Carries the power electronics in the rear bay of a patrol robot.

- Datum: hull middle on the centreline; x rearward, y to the right, in mm.
- Rests on two rails, 30 wide, centred on y = ±148; their M5 threads are at x = 350 and 650.
- Bay runs from x = 330 to x = 688. The loaded tray slides in from the side.
- Units on top, all with M5 feet:
  - two motor controllers, 0.9 kg each: x = 509 and 661, y = ±15 and ±109
  - fuse, 0.16 kg: x = 359 and 481, y = −100
  - contactor, 0.45 kg: x = 382 and 458, y = −30
  - bus block, 0.52 kg: x = 354 and 486, y = 43 and 107
- Nobody can reach under it once it is in.
- Load: 2.9 kg at 2.5 g, about 72 N.
- Damp air; the units are sealed. 30 a year.

With no hand underneath, every unit has to screw into the tray itself. That fixes the thickness: 5 mm of 5052-H32 sheet gives M5 one diameter of thread, and is ample for 72 N over a 266 mm gap between the rails.

The piece stays flat, so a laser cuts the outline and all holes in one go, and only the 16 unit holes are tapped afterwards. The four holes over the rails are 5.5 mm clearance.

It measures 339 × 320 mm. That leaves 9 to 10 mm at each end of the bay for sliding it in, and the side edges stop 3 mm short of the rails' outer faces, clear of the panels there. Corners have a 6 mm radius.

All units are mounted on the bench, and the tray goes in as one assembly.

CAD program (CadQuery, mm):

```python
"""Rear tray."""

import cadquery as cq

SIGNS = (-1, 1)
CLEAR = {3: 3.4, 4: 4.5, 5: 5.5, 6: 6.6, 8: 9}
TUBE = 30
TRAY_T = 5
RAIL_Y = 148
RAIL_HALF = 688
POST_X = 315
FRAME_Y = RAIL_Y + TUBE / 2
BAY_SCREW_X = (350, 650)
CONTROLLER = (585, 62, 140, 110, 50, 5, 4, 1)
FUSE, CONTACTOR, BUS_BLOCK = (420, -100, 110, 36, 40, 5, 2, 1), (420, -30, 64, 64, 72, 5, 2, 2), (420, 75, 120, 80, 40, 5, 5, 2)
FOOT_REACH = 12


def feet(unit, side=1):
    """Where the screws of a bought case stand on its tray."""
    x, y, long, wide = unit[:4]
    across = (0,) if wide < 70 else (8 - wide / 2, wide / 2 - 8)
    return [(x + a * (long + FOOT_REACH) / 2, side * y + b) for a in SIGNS for b in across]


def oblong(x0, x1, y0, y1, r, t):
    """A flat piece on z = 0 with rounded corners."""
    return (
        cq.Workplane("XY", origin=(x0, y0, 0))
        .box(x1 - x0, y1 - y0, t, centered=False)
        .edges("|Z")
        .fillet(r)
    )


units = [(unit, 1) for unit in (FUSE, CONTACTOR, BUS_BLOCK)]

screws = [p for unit, side in [(CONTROLLER, s) for s in SIGNS] + units for p in feet(unit, side)]

result = (
    oblong(POST_X + 24, RAIL_HALF - 10, 3 - FRAME_Y, FRAME_Y - 3, 6, TRAY_T)
    .faces(">Z")
    .workplane(origin=(0, 0, 0))
    .pushPoints([(x, s * RAIL_Y) for x in BAY_SCREW_X for s in SIGNS])
    .hole(CLEAR[5])
    .pushPoints(screws)
    .hole(5)
)
```
